- Keeps two seal holders apart in a valve's 19 mm bore, and lets air pass from a side port to the 11 mm spool in the middle.
- Datum: middle plane of the O-rings in the first holder. The spacer bears on that holder's wall, 14.2 to 16.5 mm across, at +1.25 mm, and closes both its ring grooves.
- The inner ring, 10.82 × 1.78, must stay in its groove while air rushes under it.
- The second holder's flat back is at +14.95 mm; the length between is held to ±0.05 mm.
- Port: an 11.8 mm hole in the bore's side, centred at +8.75 mm. It may face any side of the spacer, and 27 mm² must stay open.
- End load 283 N at 15 bar; 5 to 40 °C.
- Yearly need: 15,000.

Air must get through from any side, so the spacer is a flange on six legs and needs no turning into place at assembly. Acetal is injection moulded, with the legs in the core half and no slides.

The flange is 18.7 mm across and 1.3 mm thick. Its inner edge is a rounded lip of 11.6 mm bore that leans over the ring, the second half of the dovetail that holds it. Behind the lip it flares at 45° to free the air's path.

The legs are 12.4 mm long, just more than the port's 11.8 mm. Each is 2 × 3 mm at its root, with 0.6° of draft. With two legs in front of the port, roughly 50 mm² stays open. At their tips the six legs have about 29 mm², so 283 N gives 10 MPa. The length between bearing faces is 13.7 mm.

The part in OpenSCAD (millimetres):

```openscad
// Cage spacer.

$fn = 192;

PITCH = 17.5;
// a dovetail, whose lips keep the ring in while air rushes under it
GROOVE_D = 14.2;
GROOVE_W = 2.5;
LIP_D = 11.6;
LIP_GAP = 1.4;
LIP_R = 0.15;
CAGE_D = 18.7;
CAGE_T = 1.3;
LEGS = 6;
LEG = [2, 3];
CAGE_BACK = GROOVE_W / 2 + CAGE_T;
TAPER = 0.6;
eps = 0.01;

// The section of the wall above a ring: a rounded lip, flared behind to let the air out.
module cage_flange() {
    lip = LIP_D / 2;
    root = GROOVE_D / 2;
    rim = CAGE_D / 2;
    face = GROOVE_W / 2;
    slope = atan2(face - LIP_GAP / 2, root - lip);
    centre = [lip + LIP_R, LIP_GAP / 2 + LIP_R / tan((90 - slope) / 2)];
    steps = 16;
    polygon(concat(
        [for (i = [0 : steps])
            let (a = 180 + (90 + slope) * i / steps)
            centre + LIP_R * [cos(a), sin(a)]],
        [[root, face], [rim, face], [rim, CAGE_BACK], [root, CAGE_BACK], [lip, face]]
    ));
}

// A leg that tapers towards its top, sunk into the flange by eps.
module leg() {
    length = PITCH - 2 * CAGE_BACK + eps;
    inset = 2 * length * tan(TAPER);
    translate([0, 0, -eps])
        linear_extrude(height = length, scale = [1 - inset / LEG[0], 1 - inset / LEG[1]])
            square(LEG, center = true);
}

module spacer() {
    union() {
        rotate_extrude()
            cage_flange();
        for (i = [0 : LEGS - 1])
            rotate([0, 0, (i + 0.5) * 360 / LEGS])
                translate([(GROOVE_D + CAGE_D) / 4, 0, CAGE_BACK])
                    leg();
    }
}

spacer();
```
